Drones land nose first more often than pilots admit. This piece protects the front edge of the floor plate and serves as a skid below it.

Datum: body centre, y forward, z up from the ground; millimetres.
- The floor plate is laminate, from z = 3.5 to 6. Its nose is about 35 wide. The front edge is at y = 80.6 on the centreline and reaches y = 83.9 near x = ±12.
- Two M3 screws come from below at (±14, 77), through this piece and the plate, into the camera's side plates. They have button heads 5.7 across and 1.65 high.
- Those screws hold the camera cage and must stay tight for years.
- The heads must not touch flat ground.
- The camera's side plates stand on the floor plate just behind its front edge.
- Grass, concrete, cold and wet.
- 1,000 a year; flexible filament can't be printed.

A part that is hit and scraped should give and recover, so it is TPU, moulded because printing is ruled out.

It is a 3.5 mm skid under the nose with a rim round the plate's edge. The rim puts about 3 mm of TPU in front and 1.7 mm at the sides, and stands 0.3 mm off the plate so it drops on freely. It rises to z = 8.7 in front, 2.7 mm above the plate, to cover the edge, and ramps down toward the rear. The lower edge is chamfered to slide over grass.

TPU creeps, so the screws must not clamp through it. Each hole is 4.4 mm, to grip a steel sleeve 4.5 mm across and 1.5 mm long that carries the load. The TPU under the head is 1.7 mm thick and is squeezed by only 0.2 mm. The heads sit in 6.2 mm recesses and end 0.35 mm above flat ground.

The part in OpenSCAD (millimetres):

```openscad
// Nose bumper. A skid under the bottom plate's nose, with a rim round its edge.

$fn = 96;
eps = 0.01;
ARC_STEPS = 24;  // facets in each rounded corner

FOOT_H = 6;
FLOOR_T = 2.5;  // the floor plate, called the bottom plate in this program
Z_BOTTOM = FOOT_H - FLOOR_T;
Z_ARM = FOOT_H;
CHEEK_X = 14;
NOSE_BOLT = [CHEEK_X, 77];
// Outline corners: x, y, radius
CLAMP_SIDE = [[33.6, 23, 7], [17.6, 0, 9], [33.6, -23, 7]];
CLAMP_END = [[29.5, -29.5, 4], [21.5, -29.5, 12], [12, -33, 4.5], [3.2, -19.3, 4]];
BOTTOM_NOSE = [[0, 79, 18], [12.5, 84.4, 3], [17.5, 80, 3], [17, 44, 32], [30, 28, 4]];
BOTTOM_HALF = concat(BOTTOM_NOSE, CLAMP_SIDE, CLAMP_END);
PLAY = 0.3;
GRIP = 0.1;  // how much smaller a soft seat is drawn than what it is stretched over
SQUEEZE = 0.2;  // how far a screw head presses into the TPU
SPACER_D = 4.5;
NOSE_SPACER_L = 1.5;
BUMPER_HALF = [[0, 81.2, 17], [12, 88, 2.5], [19.5, 81, 2.5], [19.5, 70, 1.5], [9.5, 70.8, 6], [0, 79, 8]];
BUMPER_H = 8.7;
BUMPER_RAMP = [70, 80];
BUMPER_CHAMFER = [2, 0.7];  // height, inset
BUMPER_CREST = [1.2, 0.5];
BUMPER_BORE = 6.2;
Z_NOSE_HEAD = Z_BOTTOM - NOSE_SPACER_L;

// The right half of an outline, and its mirror image.
function whole(half) = concat(half, [
    for (i = [len(half) - 1 : -1 : 0])
        if (half[i][0] != 0) [-half[i][0], half[i][1], half[i][2]]
]);

function unit(v) = v / norm(v);

// Straight edges that meet in rounded corners, moved inwards by inset.
// The corners run clockwise.
function outline(corners, inset = 0) = [
    for (i = [0 : len(corners) - 1])
        let (
            n = len(corners),
            before = corners[(i + n - 1) % n],
            corner = corners[i],
            after = corners[(i + 1) % n],
            at = [corner[0], corner[1]],
            r = corner[2],
            a = unit([before[0], before[1]] - at),
            b = unit([after[0], after[1]] - at),
            half = acos(max(-1, min(1, a * b))) / 2,
            middle = unit(a + b),
            centre = at + middle * r / sin(half),
            side = a[1] * b[0] - a[0] * b[1] < 0 ? 1 : -1,  // 1 for an outer corner
            facing = atan2(-middle[1], -middle[0]),
            sweep = 180 - 2 * half
        )
        for (step = [0 : ARC_STEPS])
            let (angle = facing - side * sweep * (step / ARC_STEPS - 0.5))
            centre + (r - side * inset) * [cos(angle), sin(angle)]
];

// An outline extruded through levels of [z, inset].
module chamfered(corners, levels) {
    rings = [for (level = levels) outline(corners, level[1])];
    n = len(rings[0]);
    top = len(levels) - 1;
    polyhedron(
        points = [
            for (k = [0 : top]) for (p = rings[k]) [p[0], p[1], levels[k][0]]
        ],
        faces = concat(
            [[for (i = [n - 1 : -1 : 0]) i]],
            [[for (i = [0 : n - 1]) top * n + i]],
            [
                for (k = [0 : top - 1]) for (i = [0 : n - 1])
                    let (j = (i + 1) % n)
                    [k * n + i, k * n + j, (k + 1) * n + j]
            ],
            [
                for (k = [0 : top - 1]) for (i = [0 : n - 1])
                    let (j = (i + 1) % n)
                    [k * n + i, (k + 1) * n + j, (k + 1) * n + i]
            ]
        ),
        convexity = 6
    );
}

module bumper_body() {
    chamfered(whole(BUMPER_HALF), [
        [0, BUMPER_CHAMFER[1]],
        [BUMPER_CHAMFER[0], 0],
        [BUMPER_H - BUMPER_CREST[0], 0],
        [BUMPER_H, BUMPER_CREST[1]]
    ]);
}

module plate_seat() {
    translate([0, 0, Z_BOTTOM])
        linear_extrude(BUMPER_H, convexity = 6)
            offset(delta = PLAY)
                polygon(outline(whole(BOTTOM_HALF)));
}

module ramp() {
    rotate([90, 0, 90])
        linear_extrude(50, center = true)
            polygon([
                [BUMPER_RAMP[0], Z_ARM],
                [BUMPER_RAMP[1], BUMPER_H],
                [BUMPER_RAMP[1], BUMPER_H + 1],
                [BUMPER_RAMP[0], BUMPER_H + 1]
            ]);
}

module bolt_hole() {
    translate([0, 0, -eps])
        cylinder(d = SPACER_D - GRIP, h = Z_BOTTOM + 2 * eps);
    translate([0, 0, -eps])
        cylinder(d = BUMPER_BORE, h = Z_NOSE_HEAD - SQUEEZE + eps);
}

difference() {
    bumper_body();
    plate_seat();
    ramp();
    for (side = [-1, 1])
        translate([side * NOSE_BOLT[0], NOSE_BOLT[1], 0])
            bolt_hole();
}
```
